Two of these carry a 2,000 kg indoor transformer, one under each end, lying front to back on the floor. We need 1,000 a year.

Take the middle of the part's length as datum. The floor has an M16 stud 410 mm to either side, standing 25 to 30 mm high; its nut is up to 14.8 mm high and must go on after the transformer is in place. On top, the core sits on a rubber seat 86 mm wide and 212 mm long, centred on the datum. Frame brackets, 100 mm wide, stand 122 to 170 mm from the datum on both sides. An M12 bolt at 145 mm holds each one, with its nut above.

Each foot carries 9.8 kN: 5.5 kN from the core and about 2.2 kN from each bracket. The transformer may be at most 1,000 mm deep. Storage goes down to −25 °C.

The floor nuts go on from above, as the tube is too low to take them from its ends. A 30 mm stud with a 14.8 mm nut lifted over it needs 44.8 mm, and a tube 50 mm high with a 5 mm wall has its ceiling at 45 mm. That leaves 0.2 mm, and only in a tube of exact size. Tube is sold up to 0.5 mm low and with a wall up to 0.5 mm too thick, which puts the ceiling at 44 mm, 0.8 mm too low for the tallest stud and nut. So the upper wall has a 35 mm hole above each floor stud, through which the nut, 27.7 mm across its corners, and its 30 mm washer are dropped onto the stud.

I use S235 rectangular tube, 100 × 50 × 5 mm, sawn, drilled in a jig and painted. It gives flat seats above and below without welding. With 7 mm corners, as drawn, its top is flat for 86 mm, the full width of the core's seat. Cold-formed tube comes with corners of 8 to 12 mm, which leave 76 to 84 mm flat, so up to 5 mm of the rubber hangs over at each edge. The core's 5.5 kN then presses the rest with 0.34 N/mm² at most, which is little for rubber.

At 880 mm long, the tube ends 30 mm beyond each floor stud, so a spanner reaches the nut through the open end. The 18 mm stud holes go through the lower wall only.

At each bracket the upper wall has a 13.5 mm hole for the M12 bolt. Below it, a 30 mm hole in the lower wall lets in the bolt, its 24 mm washer and a socket before the foot is set down.

CAD program (build123d, mm):

```python
"""Foot."""

from build123d import *

FOOT_W, FOOT_H, FOOT_WALL, FOOT_R, FOOT_L = 100, 50, 5, 7, 880
FOOT_PITCH = 820
ANCHOR_D, ANCHOR_PITCH = 18, FOOT_PITCH  # standard base, 820 x 820 for M16 studs, whose nuts are tightened through the open ends
NUT_HOLE_D = 35  # above each stud: the nut is dropped in here, as the tube is too low to take it from the end
PACKETS = ((180, 50), (170, 64), (155, 77), (135, 89), (115, 98), (95, 106))  # sheet width and half stack, 323 cm2 net
CORE_Y = PACKETS[-1][1]
TIE_T = 8
TIE_INSULATION_T, TIE_WRAP_T = 5, 0.5
TIE_STACK = TIE_INSULATION_T + TIE_T + 2 * TIE_WRAP_T
CLAMP_D = 50
CLAMP_IN = CORE_Y + TIE_STACK
CLAMP_Y = CLAMP_IN + CLAMP_D / 2
ACCESS_D = 30
CLEARANCE = {4: 4.5, 5: 5.5, 10: 11, 12: 13.5}

with BuildPart() as foot:
    with BuildSketch(Plane.XZ):
        with Locations((0, FOOT_H / 2)):
            RectangleRounded(FOOT_W, FOOT_H, FOOT_R)
            RectangleRounded(FOOT_W - 2 * FOOT_WALL, FOOT_H - 2 * FOOT_WALL, FOOT_R - FOOT_WALL, mode=Mode.SUBTRACT)
    extrude(amount=FOOT_L / 2, both=True)
    with GridLocations(0, ANCHOR_PITCH, 1, 2):
        Hole(ANCHOR_D / 2, FOOT_WALL)
    with Locations((0, 0, FOOT_H)):
        with GridLocations(0, ANCHOR_PITCH, 1, 2):
            Hole(NUT_HOLE_D / 2, FOOT_WALL)
    with GridLocations(0, 2 * CLAMP_Y, 1, 2):
        Hole(CLEARANCE[12] / 2)
        Hole(ACCESS_D / 2, FOOT_WALL)  # lets the bolt and its socket in

result = foot.part
```
